A moulded cover, 3 mm thick, hides the motor and cables under a robot's elbow. It is open toward the upper arm, which swings past, and needs a lid there that comes off for work on the cables.

Coordinates (x, z) from the elbow's axis, in the plane of the cover's mouth:
- The mouth is open inside from x −75 to 107 and down to z −149. Its lower corners are rounded, with radii of about 42 mm on the left and 52 mm on the right. The elbow's casting ends at z −73.5.
- The cover's wall has three 4.5 mm holes, 9 mm in from the mouth: below at x 19, right at z −92, left at z −97. Screws come from outside.
- Nothing may stand out of the mouth, or reach more than 18 mm into it.
- Hands and cables touch the lid. 100 a year.
- The cables include 200 V motor leads. Inside the cover, the elbow's casting has an M5 earth stud at x 75, z 8.

The screws come through the cover's side walls, so the lid needs something square to its face for them to bite in. I cut it from 2 mm DC01 and fold three tabs inward, each 12 mm wide and 13 mm deep. Each has an M4 thread 7 mm behind the lid's inner face. Two millimetres of steel hold nearly three turns of thread, enough for a lid that carries nothing, and no loose nuts can fall among the cables.

The face is 180 × 72 mm and lies flush in the mouth with about 1 mm of gap, which takes up the moulding's scatter. Its upper edge, at z −76, stays 2.5 mm clear of the casting.

Beside each tab a 2 mm slot lets the bend form without tearing the edge. With their outer faces 182 mm apart, the full width of the mouth, the two side tabs would jam: powder adds about 0.15 mm and the moulding scatters by some tenths. So all three tabs stand 0.5 mm off the cover's wall, which puts the side ones 181 mm apart. The screws draw the wall in by about that much, which 3 mm of plastic bears easily.

Tumbling takes the edge off for hands and cables, and the lid is then powder-coated with its threads plugged.

The plastic cover doesn't earth this steel lid, and a chafed motor cable would make it live. So an M5 weld stud, 12 mm long, stands in the middle of its inner face and ends 14 mm into the mouth. It is welded on after the tumbling, and a cap keeps the powder off it. A 2.5 mm² green-yellow wire with ring lugs goes from there to the casting's earth stud, long enough to lay the lid aside.

The model, in build123d:

```python
"""Elbow lid. Its x and y are the brief's x and z; its own z starts at the lid's inner face and points out of the mouth, which lies at 2."""

import math
from collections import namedtuple
from build123d import *

PLAN, SIDE, END = Plane.XY, Plane.XZ, Plane.YZ
Cut = namedtuple("Cut", "kind plane level way points d depth")
Bolts = namedtuple("Bolts", "size length level way grip sink points head washers", defaults=["Screw", None])
PITCH = {3: 0.5, 4: 0.7, 5: 0.8, 6: 1, 8: 1.25, 10: 1.5, 12: 1.75, 16: 2}
LEAD_IN = 0.5


def oblong(u0, v0, u1, v1, r=0):
    return [(u0, v0, r), (u1, v0, r), (u1, v1, r), (u0, v1, r)]


def spot(plane, point, level, way=1, turn=0):
    """A place on a level, its z toward `way`."""
    return plane.location * Pos(*point, level) * Rot(0, 0, turn) * Rot(0 if way > 0 else 180, 0, 0)


def tapped(bolts, plane=PLAN):
    return [Cut("tap", plane, bolts.level, bolts.way, bolts.points, bolts.size, bolts.length - bolts.grip + 2 * PITCH[bolts.size])]


SHELL = 3
ELBOW_COVER = [(-76, -150, 42), (108, -150, 52), (108, -74, 6), (-76, -74, 6)]
ELBOW_LID_T, LID_TAB, LID_TABS = 2, (12, 13), [Location(at, turn) for at, turn in (((19, -150), -90), ((108, -92), 0), ((-76, -97), 180))]  # width and depth of its tabs
ELBOW_LID_BOLT = Bolts(4, 8, 2 - SHELL, 1, SHELL + 0.15, 0, [(0, -7)], "Button screw")


def outline(corners):
    """A sketch from corners (u, v, radius)."""
    with BuildSketch() as sketch:
        area = sum(a[0] * b[1] - a[1] * b[0] for a, b in zip(corners, corners[1:] + corners[:1]))
        Polygon(*[c[:2] for c in (corners if area > 0 else corners[::-1])], align=None)
        for u, v, *radius in corners:
            if radius and radius[0]:
                fillet(sketch.vertices().sort_by_distance((u, v, 0))[0], radius[0])
    return sketch.face()


def slab(plane, face, start, end, mode=Mode.ADD):
    """Extrudes a sketch between two levels."""
    extrude(plane.offset(start) * face, end - start, dir=plane.z_dir, mode=mode)


def hole_section(cut):
    r, deep = cut.d / 2, -cut.depth
    if cut.kind == "tap":
        core, floor = r - PITCH[cut.d] / 2, deep - 2 * PITCH[cut.d]
        return [(0, 0), (r, 0), (r, deep), (core, deep), (core, floor), (0, floor)]
    if cut.kind == "taper":  # of 30 degrees to the hole's axis
        return [(0, 0), (r + cut.depth * math.tan(math.radians(30)), 0), (r, deep), (0, deep)]
    if cut.kind == "seat":
        return [(0, 0), (r + LEAD_IN, 0), (r, -LEAD_IN), (r, deep), (0, deep)]
    return [(0, 0), (r, 0), (r, deep), (0, deep)]


def machine(cuts):
    """Takes faces, pockets, bores and holes off the piece in hand."""
    flats, holes = [], []
    for cut in cuts:
        if cut.kind in ("face", "pocket"):
            flats.append(Solid.extrude(cut.plane.offset(cut.level) * outline(cut.points), cut.plane.z_dir * cut.way * cut.depth * (1 if cut.kind == "face" else -1)))
        else:
            tool = Solid.revolve(Plane.XZ * Face(Wire.make_polygon(hole_section(cut))), 360, Axis.Z)
            holes += [spot(cut.plane, p, cut.level, cut.way) * tool for p in cut.points]
    for tools in filter(None, (flats, holes)):
        add(tools, mode=Mode.SUBTRACT)


def shrunk(corners, inset):
    return Face(outline(corners).outer_wire().offset_2d(-inset, Kind.INTERSECTION)) if inset else outline(corners)


TAB_GAP = 0.5  # from each tab to the cover's wall, for powder and the moulding's scatter
TAB_FACE = ELBOW_LID_BOLT.level - TAB_GAP
TAB_ROOT = TAB_FACE - 2 * ELBOW_LID_T
EARTH_STUD, EARTH_STUD_AT = (5, 12), (16, -112)  # M5 weld stud: diameter and length; it stays free of powder
ELBOW_LID_CUTS = [tapped(ELBOW_LID_BOLT, Plane(tab * END.location))[0] for tab in LID_TABS]


def elbow_lid_face():
    with BuildSketch() as face:
        add(shrunk(ELBOW_COVER, 2))
        add([tab * outline(oblong(TAB_ROOT, -LID_TAB[0] / 2 - ELBOW_LID_T, 1, LID_TAB[0] / 2 + ELBOW_LID_T)) for tab in LID_TABS], mode=Mode.SUBTRACT)
    return face.face()


t, wall, (width, depth) = ELBOW_LID_T, TAB_FACE, LID_TAB
bent = SIDE.offset(-width / 2) * outline([(TAB_ROOT - 1, 0), (wall - t, 0, t), (wall - t, -depth), (wall, -depth), (wall, t, 2 * t), (TAB_ROOT - 1, t)])
with BuildPart() as lid:
    slab(PLAN, elbow_lid_face(), 0, t)
    add([tab * Solid.extrude(bent, SIDE.z_dir * width) for tab in LID_TABS])
    add(Pos(*EARTH_STUD_AT, -EARTH_STUD[1]) * Solid.make_cylinder(EARTH_STUD[0] / 2, EARTH_STUD[1]))
    machine(ELBOW_LID_CUTS)

result = lid.part
```
